This part carries the 6.7 kg head of a marking machine in front of a hollow cross beam. Datum: the beam's back face and mid-width; distances run forward.

- Beam: 40 mm deep, 256 mm wide, with eight M5 threads in its underside at 11 and 29 mm, 40 and 105 mm to each side. Two guide keys stand 1 mm into its back face and pass down behind the part.
- Beam's end caps: 4 mm thick, 40 mm deep, square-cornered, reaching 13 mm below the beam.
- Head: 264 mm wide, its flat floor level with the beam's underside. M5 threads at 85 mm and 4 mm dowels at 141 mm, all 127 mm to each side. The dowels' distance varies slightly.
- A motor hangs through the head's floor from 156.8 mm on.
- Loads: the head's weight at about 168 mm; 39 N upward at up to 360 mm, 80 times a second.
- 150 a year.

Beam and head must sit in one plane, so the part is a single flat piece of 6061 precision plate, milled on the vacuum table. It is 264 mm wide and runs from 1 mm, level with the keys' backs, to 155 mm, 1.8 mm short of the motor.

At 10 mm thickness the head's weight bends the front edge by about 0.03 mm. A 5 mm plate would bend eight times as much, and couldn't hide the M5 heads, which sit in 5.2 mm counterbores below the beam.

One dowel hole is reamed to 4.05 mm and places the head. The other is a slot across the width, which only squares it and accepts the varying distance.

The rear corners are notched for the end caps. The notches are 8.2 mm deep, so that the cutter's 4.2 mm radius lies clear of the caps' square corners. Both faces have 0.3 mm broken edges.

CAD program (build123d, mm):

```python
"""Shelf."""

from dataclasses import dataclass, replace
from build123d import *

Z = Vector(0, 0, 1)
ON_BASE = (Align.CENTER, Align.CENTER, Align.MIN)
SIDES = (-1, 1)
MODULE = 45
PROFILE_R = 2
EDGE_BREAK, CORNER_R = 0.3, 1  # on cut edges and corners that a hand meets
CAP_T = 4
SLIDE_GAP = 2
SLIDE_BACK = -MODULE - SLIDE_GAP
SHELF_T, SHELF_FRONT, SHELF_Z = 10, -202, 177
SLIDE_T = 40
HEAD_W = 264
SHELF_SCREWS = [(x, y) for x in (-11, -29) for y in (-105, -40, 40, 105)]  # from the slide beam's back
SIDE_T = 10
SIDE_Y = HEAD_W / 2 - SIDE_T
EDGE_Y = SIDE_Y + SIDE_T / 2
HEAD_SCREW_X = -132
HEAD_DOWEL_X = -188
PITCH = {3: 0.5, 4: 0.7, 5: 0.8, 6: 1, 8: 1.25}
CLEAR = {3: 3.4, 4: 4.5, 5: 5.5, 6: 6.6, 8: 9}
TAP_DRILL = {3: 2.5, 4: 3.3, 5: 4.2, 6: 5, 8: 6.8}
LEAD_IN = 0.4


@dataclass(frozen=True)
class Bore:
    """A hole that starts at a face and runs into the piece."""

    at: Vector
    way: Vector
    d: float
    depth: float
    kind: str = "drill"  # drill, tap, fit (reamed or bored) or recess (milled)
    through: bool = True
    counterbore: tuple = ()  # diameter, depth
    countersink: float = 0

    @property
    def reamed(self):
        """Small fits are reamed, larger ones bored."""
        return self.kind == "fit" and self.d < (12 if self.through else 8)

    @property
    def turned_round(self):
        """The same hole, entered from its other end."""
        return replace(self, at=self.at + self.way * self.depth, way=-self.way)

    @property
    def drilled(self):
        """Depth of the core hole under a blind thread."""
        return self.depth + 2 * PITCH[self.d] if self.kind == "tap" else self.depth

    def seat(self, origin, lift=0):
        """The place of a screw in this hole, with its head on the face or in the counterbore."""
        down = self.counterbore[1] if self.counterbore else 0
        return facing(origin + self.at + self.way * (down - lift), -self.way)


def facing(at, z_dir, x_dir=None):
    return Location(Plane(origin=at, x_dir=x_dir, z_dir=z_dir))


def clear(at, way, size, depth, **more):
    return Bore(Vector(at), way, CLEAR[size], depth, **more)


def fitted(at, way, d, depth, through=False):
    return Bore(Vector(at), way, d, depth, "fit", through)


def cut_holes(*groups):
    """Cuts holes, with their counterbores, countersinks and lead-ins, into the part being built."""
    for hole in (hole for group in groups for hole in group):
        with Locations(facing(hole.at, hole.way)):
            Cylinder(hole.d / 2, hole.depth, align=ON_BASE, mode=Mode.SUBTRACT)
            if hole.kind == "tap" and not hole.through:
                Cylinder(TAP_DRILL[hole.d] / 2, hole.drilled, align=ON_BASE, mode=Mode.SUBTRACT)
            if hole.counterbore:
                Cylinder(hole.counterbore[0] / 2, hole.counterbore[1], align=ON_BASE, mode=Mode.SUBTRACT)
            if mouth := hole.countersink or (hole.d + 2 * LEAD_IN) * (hole.kind == "fit"):
                Cone(mouth / 2, hole.d / 2, (mouth - hole.d) / 2, align=ON_BASE, mode=Mode.SUBTRACT)


def break_rims(holes):
    """Breaks the rims of these holes' counterbores, in the part being built."""
    for hole in holes:
        r = hole.counterbore[0] / 2
        with Locations(facing(hole.at, hole.way)):
            Cone(r + EDGE_BREAK, r, EDGE_BREAK, align=ON_BASE, mode=Mode.SUBTRACT)


SHELF_AT = Vector(SLIDE_BACK, 0, SHELF_Z)
SHELF_BEAM_HOLES = [clear((x, y, 0), Z, 5, SHELF_T, counterbore=(10, 5.2)) for x, y in SHELF_SCREWS]
SHELF_HEAD_HOLES = [clear((HEAD_SCREW_X - SHELF_AT.X, side * EDGE_Y, 0), Z, 5, SHELF_T) for side in SIDES]
SHELF_DOWEL_HOLE = fitted((HEAD_DOWEL_X - SHELF_AT.X, -EDGE_Y, SHELF_T), -Z, 4.05, SHELF_T, through=True)


def shelf_slot():
    """The left dowel only squares the head, and leaves its width free."""
    with BuildSketch() as sketch, Locations((SHELF_DOWEL_HOLE.at.X, EDGE_Y)):
        SlotOverall(5.5, SHELF_DOWEL_HOLE.d, rotation=90)
    return sketch.sketch


def shelf_outline():
    with BuildSketch() as sketch:
        with Locations((SHELF_FRONT - SLIDE_BACK, 0)):
            Rectangle(SLIDE_BACK - SHELF_FRONT - 1, HEAD_W, align=(Align.MIN, Align.CENTER))
        fillet(sketch.vertices().group_by(Axis.X)[0], PROFILE_R)
        with Locations((0, -HEAD_W / 2), (0, HEAD_W / 2)):
            RectangleRounded(2 * (SLIDE_T + 0.5), 4 * CAP_T + 0.4, 4.2, mode=Mode.SUBTRACT)  # room for the slide caps
        sides = sketch.vertices().group_by(Axis.Y)
        fillet([*sketch.vertices().group_by(Axis.X)[-1], *(sides[k].sort_by(Axis.X)[-1] for k in (0, -1))], CORNER_R)
    return sketch.sketch


with BuildPart() as part:
    extrude(shelf_outline(), SHELF_T)
    chamfer(part.faces().filter_by(Axis.Z).edges(), EDGE_BREAK)
    extrude(shelf_slot(), SHELF_T, mode=Mode.SUBTRACT)
    cut_holes(SHELF_BEAM_HOLES, SHELF_HEAD_HOLES, [SHELF_DOWEL_HOLE])
    break_rims(SHELF_BEAM_HOLES)

result = part.part
```
